Six of these run lengthwise round a screening drum and carry its bolted screen panels; 120 are needed a year. From the drum's axis, the panels' flat edges lie against the beam at 1,000 mm, and two panels meet on its centre line. Their M16 bolts stand 38 mm either side of that line, in four bays of 1,380 mm, at 205 and 615 mm either side of each bay's middle. The bolts come from inside; their 16 mm square necks stand up to 2 mm out of the panels, and 34.5 mm flange nuts go on from outside with a socket. The ends meet rings that reach from 1,000 to 1,075 mm, 5,520 mm apart. Panels, cage and charge weigh about 3.7 t, and their load reverses at each of 2.9 million turns a year.

A channel with its back to the panels gives a flat seat and leaves the nuts open to a socket. Its size is 140 x 60 x 10 mm: 120 mm inside, so a nut's flange 38 mm off centre clears the leg by about 5 mm, and 60 mm high, so that it ends within the 75 mm rings.

It is mild steel, welded from three flats 10 mm thick: a 140 mm back and two 50 mm legs that stand on it. A rolled channel of 140 x 60 mm has a radius of about 10 mm in its inside corners, which starts 50 mm off centre; the nuts' flanges reach 55 mm and would ride on it. The legs are bevelled 6 mm deep along their outer edges and welded from outside alone, and the welds are dressed flush, so the corners inside stay clear. The beam is then straightened, sawn to 5,520 mm and drilled in a jig with 32 holes. These are 24 mm, because the square neck measures 22.6 mm across its corners and the welded cage is never quite true. The ends are sawn square; the welder bevels them and welds them through to the rings, as the stress reverses there. The seats of panels and nuts stay unpainted, so that the clamped joints do not settle.

The part in OpenSCAD (millimetres):

```openscad
// Cage beam. The panels' seat is y = 0, 1,000 mm from the drum's axis; y points away from that axis, and z runs along the beam from its middle.

$fn = 96;
eps = 0.1;

BASE_L = 6660;
CAGE_Y = 570;
BAYS = 4;
CAGE_L = BASE_L - 2 * CAGE_Y;
BAY = CAGE_L / BAYS;
CHANNEL_W = 140;
CHANNEL_H = 60;
CHANNEL_T = 10;
PANEL_BOLTS = 4;
PANEL_BOLT_X = 38;
PANEL_BOLT_PITCH = 410;  // the end bolts sit near the rings, so that little of a beam is left unbraced
NECK_HOLE = 24;

function spread(count, pitch) = [for (k = [0 : count - 1]) (k - (count - 1) / 2) * pitch];

PANEL_BOLTS_Z = spread(PANEL_BOLTS, PANEL_BOLT_PITCH);
BEAM_HOLES = [
    for (x = [PANEL_BOLT_X, -PANEL_BOLT_X], middle = spread(BAYS, BAY), z = PANEL_BOLTS_Z)
        [x, middle + z]
];

module channel_inside() {
    translate([-CHANNEL_W / 2 + CHANNEL_T, CHANNEL_T, -CAGE_L / 2 - eps])
        cube([CHANNEL_W - 2 * CHANNEL_T, CHANNEL_H, CAGE_L + 2 * eps]);
}

module beam() {
    difference() {
        translate([-CHANNEL_W / 2, 0, -CAGE_L / 2])
            cube([CHANNEL_W, CHANNEL_H, CAGE_L]);
        channel_inside();
        for (p = BEAM_HOLES)
            translate([p[0], -eps, p[1]])
                rotate([-90, 0, 0])
                    cylinder(d = NECK_HOLE, h = 2 * CHANNEL_T);
    }
}

beam();
```
